Cables climb the rear of a pick cell in an upright aluminium channel, and we need something to close its open front. The channel is 40 wide and 38.5 deep, without its lid. Its mouth is 34 wide, between two lips 1.5 thick, and behind the lips the inside widens to 36. Leads begin 5.5 behind the lips' front faces. The stretch to close starts at the work surface and ends at the channel's top, 830 higher. It must come off by hand, without tools, whenever a lead is added, and stay on when the cell shakes. It carries no load but the odd lead pressing from behind. Indoors, wiped daily. 120 a year.

A lid that opens by hand and has no loose fasteners should snap on. PVC profile brings the barbs with its section, so the only work is a saw cut at 829 mm, which leaves 1 mm above the work surface.

The web is 40 mm wide, flush with the channel's sides, and 1.5 mm thick. Two legs enter the 34 mm mouth with 0.1 mm of play each, and their barbs catch 0.4 mm behind the lips. The legs reach 4.6 mm in, short of the leads.

So short a leg can't bend 0.4 mm by itself. The web bows only a little: its edges, 3 mm outside the mouth, meet the lips once the 0.1 mm of play between web, lip and barb is used up. Each end tilts by 0.1/3 = 0.03 rad over a span of 31 mm, which draws its barb in by 0.1 mm at a strain of about 0.2 % in the web. The channel's sides give the other 0.3 mm. They are 2 mm thick and spring over 37 mm, so this takes about 0.8 N per mm of length and 45 MPa, which the aluminium stands each time. The legs taper toward their tips, so the lid finds the mouth and is pressed on along its length.

With catches square to the pull, nothing would push the sides that 0.3 mm apart, and the lid wouldn't come off by hand. So each catch slopes at 45°, 0.5 mm deep from the leg to the barb's tip. A finger hooked behind the lid's top end, where the leads give way to it, wedges the barbs out and peels the lid off. With a friction of 0.3, each side takes a pull of 0.8 × 1.3/0.7 = 1.5 N per mm, and both take 3 N. The lid lifts over only about 30 mm at a time, and the force falls to nothing along them, so the finger pulls at most about 3 × 30/2 = 45 N. It takes less in fact, as the slopes lift the web's edges up to 0.5 mm off the lips: the web then bows up to five times as far, at a strain of about 1 %, which PVC stands, and the sides have less to give. Shaking doesn't do the same, as the lid weighs only 85 g.

The part in build123d (millimetres):

```python
"""Duct lid. z = 0 is its lower end, 1 above the work surface. The channel opens toward -y, and its lips' front faces lie at y = -18.5."""

from build123d import *

DECK_Z = 800
DUCT = 40
DUCT_Z = (740, 1630)
DUCT_LID_T, DUCT_MOUTH, DUCT_BARB = 1.5, 34, 0.4
GAP = 1  # between the work surface and the lid


def mirrored(side):
    """A whole outline from its right half."""
    return [*side, *[(-x, y) for x, y in reversed(side)]]


def duct_lid_section():
    """Its two barbs snap behind the channel's lips. Their catches slope at 45 degrees, so that the lid peels off by hand."""
    back, leg = DUCT_LID_T - DUCT / 2, DUCT_MOUTH / 2 - 0.1
    barb, catch = DUCT_MOUTH / 2 + DUCT_BARB, back + DUCT_LID_T + 0.1
    with BuildSketch() as section:
        Polygon(*mirrored([(DUCT / 2, -DUCT / 2), (DUCT / 2, back), (leg, back), (leg, catch - 0.1), (barb, catch + DUCT_BARB), (barb, catch + 0.6), (leg - 0.3, catch + 3), (leg - 1.3, catch + 3), (leg - 1.3, back)]), align=None)
    return section.sketch


with BuildPart() as lid:
    extrude(duct_lid_section(), DUCT_Z[1] - DECK_Z - GAP, dir=(0, 0, 1))

result = lid.part
```
